- Encloses brake and resolver at the rear of a small servo motor, and carries its two cable sockets.
- Datum: front face, Z = 0. The end plate lies at Z 60.
- Rear shield and end plate each enter it by 3 mm with a lip of 79.97 mm.
- Four M4 screws run its full length on a 93 mm circle, −26° from the main axes.
- The stator case in front has an 80 mm bore too, with its screws at +26° on that circle.
- Sockets: M20 × 1.5 thread, 9 mm long, 25 mm hexagon. Both stand at Z 43, one at −90° and one at −45°.
- Dusty air outside; plugs are pulled by hand.
- One per robot, 300 a year.

Sockets at −90° and −45° each need a flat to seal on, which points to an eight-sided tube. I make it 96 mm over the main flats and 100 mm over the diagonals. Each face keeps at least 31 mm of flat between its rounded corners, enough for the 25 mm hexagon.

It is sawn from a 6063 extrusion. Eight screw ways instead of four let the stator case use the same section, so one die pays for both. The ways are 5.5 mm for M4 screws, since extruded holes wander from the machined bore.

The tube is faced to 60 mm and bored to 80 mm for both lips. At the flats 8 mm of wall is left, which gives an M20 × 1.5 socket five turns without a boss or nut. Both socket holes pass between the screw ways.

CAD program (FreeCAD, mm):

```python
"""Wrist motor brake housing. Z counts from the motor's mounting face, so this tube's front face lies at Z 114."""

import math
import FreeCAD as App
import Part
from FreeCAD import Vector

STOCK = 2  # the socket cutters start this far outside the faces


def polar(r, angle, about=(0, 0)):
    return about[0] + r * math.cos(math.radians(angle)), about[1] + r * math.sin(math.radians(angle))


def ring_of(count, d, first=0):
    return [polar(d / 2, first + 360 * k / count) for k in range(count)]


# Wrist motor
flats, diagonal, bore = 96, 100, 80
corner_r = 5
tie, tie_circle = 4, 93
rear, brake_end = 114, 174
sockets, socket_at = (-90, -45), 157
socket_d, socket_depth = 20, 20


def octagon():
    near = diagonal / math.sqrt(2) - flats / 2
    return [polar(s * near, a + 90, polar(flats / 2, a)) for a in (0, 90, 180, 270) for s in (-1, 1)]


def ties(side):
    """The screws of the stator housing (1) and of the brake housing (-1) take every other corner."""
    return ring_of(4, tie_circle, side * 26)


def tie_port():
    """The screws' ways are extruded, and stray from the turned bore by some tenths."""
    return tie + 1.5


def socket_holes():
    """For power and brake, and for resolver and thermistor."""
    holes = []
    for a in sockets:
        face = (diagonal if a % 90 else flats) / 2
        start = Vector(*polar(face + STOCK, a), socket_at)
        inward = Vector(*polar(-1, a), 0)
        holes.append(Part.makeCylinder(socket_d / 2, socket_depth + STOCK, start, inward))
    return holes


length = brake_end - rear
points = [Vector(x, y, rear) for x, y in octagon()]
tube = Part.Face(Part.makePolygon(points + points[:1])).extrude(Vector(0, 0, length))
tube = tube.makeFillet(corner_r, [e for e in tube.Edges if e.BoundBox.ZLength > length / 2])

cuts = [Part.makeCylinder(bore / 2, length + 2, Vector(0, 0, rear - 1))]
for x, y in ties(1) + ties(-1):
    cuts.append(Part.makeCylinder(tie_port() / 2, length + 2, Vector(x, y, rear - 1)))
cuts += socket_holes()

for tool in cuts:
    tube = tube.cut(tool)

result = tube.removeSplitter()
Part.show(result)
```
